Finger and thumb each press one of these on a watch hand remover. The press must first push an arm inward, then drive a sliding foot down it; on release the part draws the foot back.

Heights are from the jaws' underside, distances from the centre line.

- Top: riveted against a face 1.3 mm out, with 1.5 mm rivets at 68.3 and 75.3 mm; the stack ends at 81 mm, inside a knob that leaves 5.7 mm for the strips' width.
- Foot: a seat 6.1 mm out and 8.2 mm up, leaning outward 3.2° going down, with a shoulder below it to push on. A 1.0 mm peg stands 1.7 mm above the shoulder, its head 0.7 mm off the seat. The joint must rock by 12°.
- Foot travel: 2.8 mm.
- Effort: at most 20 N for the full stroke.
- Careless grip: 40 N without lasting bend.
- Room: 20 mm from the centre line.
- 40,000 a year.

One arched strip can be handle, link and return spring together. It is spring steel, 0.5 mm thick, stamped and formed soft, then hardened to 50 HRC, polished and blackened.

Fitted, the arch spans about 53 mm and rises 12.4 mm, which puts its crown 16.7 mm from the centre line. Its extra length over the chord is about 8h²/3L, so pressing it to 9.9 mm moves the foot 2.8 mm. The crown's inside radius, 31 mm fitted and 28.6 mm free, spreads the bending. The end bends have inside radii of 2.5 and 2.0 mm, at least 4 thicknesses.

The strip narrows from 5.5 to 4.0 mm at the foot. An oblong hole, 1.6 x 1.3 mm, gives the peg room while the end rocks.

The crown is bent 84.5° in the free strip, and 78° once fitted. Formed to 78°, the strip would be slack when the foot is at its upper stop, and the peg's play in the hole could leave the foot 0.3 mm short. Sprung open by the 6.5° between them, it holds the foot to its stop with about 1.4 N. The model below is the free strip, whose lower end lies 3.3 mm further in and 1.0 mm higher than when fitted.

I estimate 24 N for the full stroke, over the limit, and a lasting bend from 46 N on the crown, but from only about 35 N on a point 7 mm lower. Thinner strip would ease the first and worsen the second.

CAD program (OpenSCAD, mm):

```openscad
/* Bow. */

$fn = 96;
EPS = 0.01;

STRIP_W = 5.5;
SPACER_T = 1.0;
ARM_T = 0.8;
BOW_T = 0.5;
STACK_T = SPACER_T + 2 * (ARM_T + BOW_T);
STACK_TOP = 81.0;
CORNER_R = 0.6;
RIVET_Y = 68.3;
RIVET_PITCH = 7.0;  // a second rivet, inside the knob, keeps the strips in line
RIVET_YS = [RIVET_Y, RIVET_Y + RIVET_PITCH];
RIVET_HOLE = 1.6;
ROOT_Y = 60.0;
SPLAY = 3.2;
STUD_Y = 7.0;
SHOULDER = 1.1;
PEG_AT = 2.8;
TAIL_T = 1.9;
// oblong, so that the rocked bow stays 0.2 clear of the peg
PEG_HOLE_L = 1.6;
PEG_HOLE_W = 1.3;
BOW_KNEE_Y = 65.6;
BOW_TOP_SLOPE = 41.0;
BOW_HEEL = 5.4;
BOW_LOW_SLOPE = 37.0;
BOW_R = 31.0;
BOW_KNEE_R = 2.5;
BOW_HEEL_R = 2.0;
BOW_TAPER_Y = 19.0;
BOW_END_W = 4.0;
BOW_PRELOAD = 6.5;  // degrees of extra arch when free, which draw the foot to its stop; the slopes and BOW_R are as fitted
KNOB_D = 18.5;
STUD_AT = [SPACER_T / 2 + (ROOT_Y - STUD_Y) * tan(SPLAY) + ARM_T / cos(SPLAY), STUD_Y];

function heading(angle) = [cos(angle), sin(angle)];

function turned(v, angle) = v.x * heading(angle) + v.y * heading(angle + 90);

// A point beside the right arm: out from its outer face, and up along it from STUD_Y, where the foot's guide stud crosses it.
function on_arm(out, up) = STUD_AT + turned([out, up], SPLAY);

// Where the lines through a and b meet.
function corner(a, a_angle, b, b_angle) =
    let (u = heading(a_angle), v = heading(b_angle))
    a + u * (cross(b - a, v) / cross(u, v));

bow_knee = [(STACK_T - BOW_T) / 2, BOW_KNEE_Y];
bow_heel = on_arm(TAIL_T + BOW_T / 2, BOW_HEEL);
bow_crown = corner(bow_knee, BOW_TOP_SLOPE - 90, bow_heel, 90 - BOW_LOW_SLOPE);
// Free, the crown is bent further over the same length of strip, which carries all below it in and up
crown_bend = BOW_TOP_SLOPE + BOW_LOW_SLOPE;
free_bend = crown_bend + BOW_PRELOAD;
free_r = (BOW_R + BOW_T / 2) * crown_bend / free_bend - BOW_T / 2;
reach = (free_r + BOW_T / 2) * tan(free_bend / 2) - (BOW_R + BOW_T / 2) * tan(crown_bend / 2);
free_crown = bow_crown + heading(BOW_TOP_SLOPE - 90) * reach;
FREE_AT = free_crown - heading(90 - BOW_LOW_SLOPE - BOW_PRELOAD) * reach;

// Where a fitted point below the crown lies in the free strip.
function freed(point) = FREE_AT + turned(point - bow_crown, -BOW_PRELOAD);

BOW_LINE = [
    [bow_knee.x, STACK_TOP],
    bow_knee,
    free_crown,
    freed(bow_heel),
    freed(on_arm(TAIL_T + BOW_T / 2, SHOULDER))
];
BOW_RADII = [BOW_KNEE_R, free_r, BOW_HEEL_R];

// The arc that rounds the corner p between headings u and v, r at mid-strip, drawn at a distance to the left of the line.
function bend(p, u, v, r, left) =
    let (
        turn = atan2(cross(u, v), u * v),
        side = sign(turn),
        beside = [-u.y, u.x],
        centre = p - u * (r * tan(abs(turn) / 2)) + beside * (side * r),
        steps = ceil(abs(turn))
    )
    [for (i = [0:steps]) centre + turned(beside, turn * i / steps) * (left - side * r)];

// One side of a bent strip, at a distance to the left of its line.
function strip_side(line, radii, t, left) =
    let (
        last = len(line) - 1,
        ways = [for (i = [0:last - 1]) (line[i + 1] - line[i]) / norm(line[i + 1] - line[i])]
    )
    concat(
        [line[0] + turned(ways[0], 90) * left],
        [
            for (i = [0:len(radii) - 1])
                for (p = bend(line[i + 1], ways[i], ways[i + 1], radii[i] + t / 2, left)) p
        ],
        [line[last] + turned(ways[last - 1], 90) * left]
    );

function reversed(points) = [for (i = [len(points) - 1:-1:0]) points[i]];

// A bent strip, seen on its edge; it sets out straight down.
module strip_edge(line, radii, t) {
    // down the left side of the line, across its end, and back up the other side
    polygon(concat(
        strip_side(line, radii, t, t / 2),
        reversed(strip_side(line, radii, t, -t / 2))
    ));
}

// A strip of the stack, seen on its face: rivet holes, and a lower end that narrows from taper_y.
module strip_face(end_y, end_w, taper_y, top = STACK_TOP) {
    side = [[end_y, end_w / 2], [taper_y, STRIP_W / 2], [top, STRIP_W / 2]];
    rotate([90, 0, 90])
        linear_extrude(KNOB_D)
            difference() {
                offset(r = CORNER_R)
                    offset(delta = -CORNER_R)
                        polygon(concat([for (p = side) [p.x, -p.y]], reversed(side)));
                for (y = RIVET_YS)
                    translate([y, 0])
                        circle(d = RIVET_HOLE);
            }
}

// Places its children on a plane along the arm when fitted, carried in with the free strip's end.
module arm_plane(out) {
    translate(freed(on_arm(out, 0)))
        rotate(SPLAY - BOW_PRELOAD)
            rotate([90, 0, 90])
                children();
}

module peg_hole() {
    arm_plane(TAIL_T)
        translate([PEG_AT, 0, 0])
            linear_extrude(4 * BOW_T, center = true)
                hull()
                    for (side = [-1, 1])
                        translate([side * (PEG_HOLE_L - PEG_HOLE_W) / 2, 0])
                            circle(d = PEG_HOLE_W);
}

module bow() {
    difference() {
        intersection() {
            linear_extrude(STRIP_W + 2 * EPS, center = true)
                strip_edge(BOW_LINE, BOW_RADII, BOW_T);
            strip_face(BOW_LINE[len(BOW_LINE) - 1].y, BOW_END_W, BOW_TAPER_Y);
        }
        peg_hole();
    }
}

bow();
```
